Please close the open side of the gear pocket. Heights are along the camshaft from the arm's middle plane.

The housing offers a 68 mm bore with a ledge at 16.5 and its outer face at 22; the bore's mouth has a small chamfer. The gear's rim, 48.6 to 61.9 mm in diameter, tops out at 20.6 and must stay free to turn, but not wander. Inside that rim sits a rubber seal. Its heel is 52.4 mm in diameter and 2.2 mm thick, with a 0.9 mm edge radius, and needs a flat back wall at 23.8 and something round it. The 41.3 mm camshaft passes through.

Braking pushes the gear away from this side, so expect only the seal's push and knocks in handling. Stay below 34. Salt and grease; 60,000 a year, fitted on a bench press.

Since braking load goes the other way, this can be a thin pressing with no screws. I use 1.2 mm DC01 sheet, blanked, drawn, and pierced last so that the hole stays round. The skirt is then ground.

The skirt is 68.1 mm outside, 0.1 mm over the bore, and reaches from the ledge to the hub's face. Seated on the ledge, it puts the flat underside at 20.8, which leaves the gear 0.2 mm.

A raised ring, 54.4 mm outside and topping out at 25, makes the seal's seat: 52.6 mm inside, its back wall at 23.8, its inner corner 0.9 mm in radius to match the heel. The 44 mm hole clears the camshaft by more than 1 mm all round and still backs most of the heel. One sheet thickness throughout suits the drawing tools. The ring's wall slopes, so its outside is its inside moved 1.2 mm up but only 0.92 mm out; moved 1.2 mm both ways, it would make the ring 55 mm outside and that wall 1.47 mm thick, 0.27 mm more than the sheet.

The model, in FreeCAD:

```python
"""Retainer."""

import FreeCAD as App
import Part
from FreeCAD import Vector

MID = 26  # how high the cut for the hole reaches, past the retainer's top
HUB_HALF = 22
RETAINER_D = 68
RETAINER_SEAT = 16.5
RETAINER_T, RIM_D, RIM_TOP, RIM_BORE = 1.2, 54.44, 25, 44
RETAINER_TIGHT = 0.1


def turned(points, rounds=()):
    """A body of revolution about z from (radius, z) corners; rounds: (corner's number, radius)."""
    section = Part.makePolygon([Vector(r, 0, z) for r, z in [*points, points[0]]])
    body = Part.Face(section).revolve(Vector(0, 0, 0), Vector(0, 0, 1), 360)
    for corner, radius in rounds:
        r, z = points[corner]
        edges = [
            e
            for e in body.Edges
            if isinstance(e.Curve, Part.Circle)
            and abs(e.Curve.Radius - r) < 1e-5
            and abs(e.Curve.Center.z - z) < 1e-5
        ]
        body = body.makeFillet(radius, edges)
    return body


def retainer_form(t):
    """All that lies under the retainer's top (t = 0), or under its underside (t = its thickness)."""
    r = (RETAINER_D + RETAINER_TIGHT) / 2 - t
    rim = RIM_D / 2 - 0.768 * t  # the ring's wall slopes 0.8 in 3, and is so t thick square to its face
    return turned(
        [
            (0, RETAINER_SEAT),
            (r, RETAINER_SEAT),
            (r, HUB_HALF - t),
            (rim + 0.8, HUB_HALF - t),
            (rim, RIM_TOP - t),
            (0, RIM_TOP - t),
        ],
        [(2, 2 - t), (3, 0.9 + t), (4, 2.1 - t)],
    )


retainer = (
    retainer_form(0)
    .cut(retainer_form(RETAINER_T))
    .cut(Part.makeCylinder(RIM_BORE / 2, MID))
)

result = retainer
Part.show(result)
```
